At the top of a robot's lifting mast, one part must tie the uprights together and carry the guide collar of an 80 mm neck tube that slides through the middle. Measured from the neck's axis in mm, front toward -y, the uprights end level: a flat bar with M6 threads at (±10, 62), and 16 mm round bars with M6 threads at (±59, -10) and (0, -55). The collar has a 92 mm spigot that must be free to shift 0.8 mm any way while it centres on the neck; its M4 screws lie on a 128 mm circle at 45° to the axes. A column shell of 77 mm inside radius surrounds it all, the surface above must stay clear for rings that lie flat, and a thin sensor cable comes up at (56, 21). The neck may push sideways with 200 N. Build rate: 60 a year.

Flat, with holes only: that makes it a laser-cut ring of 10 mm 6061, countersunk and tapped in a jig. Its outside radius of 71.5 mm leaves 5.5 mm to the column shell.

The 93.6 mm bore gives the 92 mm spigot its 0.8 mm of float on each side. The collar is then located by the neck itself, and tolerances in the mast don't pinch the tube.

Five M6 screws hold the uprights. They are countersunk, so that the rings above lie flat, and the 10 mm thickness takes the whole head with solid metal beneath it. The same thickness gives the four M4 collar threads ample length. A side push of 200 N acts 62 mm ahead of the flat bar's screws. Even if that bar took it all, its two M6 screws, 20 mm apart, would see only about 630 N each.

An 8 mm hole passes the sensor cable.

The model, in CadQuery:

```python
"""Top plate."""

import cadquery as cq

SPINE_Y = 52
SPINE_T = 20
SPINE_XY, BAR_XY = [(x, SPINE_Y + SPINE_T / 2) for x in (-10, 10)], [(-59, -10), (59, -10), (0, -55)]  # the third bar also guides a coiled cable
TOP_T = 10
TOP_R = 71.5
MAT_WAY = (56, 21)
MAT_WAY_D = 8
COLLAR_CIRCLE = 128
COLLAR_SPIGOT = 92
COLLAR_FLOAT = 0.8
CLEAR = {2: 2.4, 2.5: 2.9, 3: 3.4, 4: 4.5, 5: 5.5, 6: 6.6, 8: 9}


def make_top_plate():
    return (
        cq.Workplane("XY")
        .circle(TOP_R)
        .circle(COLLAR_SPIGOT / 2 + COLLAR_FLOAT)
        .extrude(TOP_T)
        .faces(">Z")
        .workplane(origin=(0, 0, TOP_T))
        .pushPoints(SPINE_XY + BAR_XY)
        .cskHole(CLEAR[6], 2 * (1.12 * 6 + 0.02), 90)
        .polarArray(COLLAR_CIRCLE / 2, 45, 360, 4)
        .hole(4)
        .pushPoints([MAT_WAY])
        .hole(MAT_WAY_D)
    )


result = make_top_plate()
```
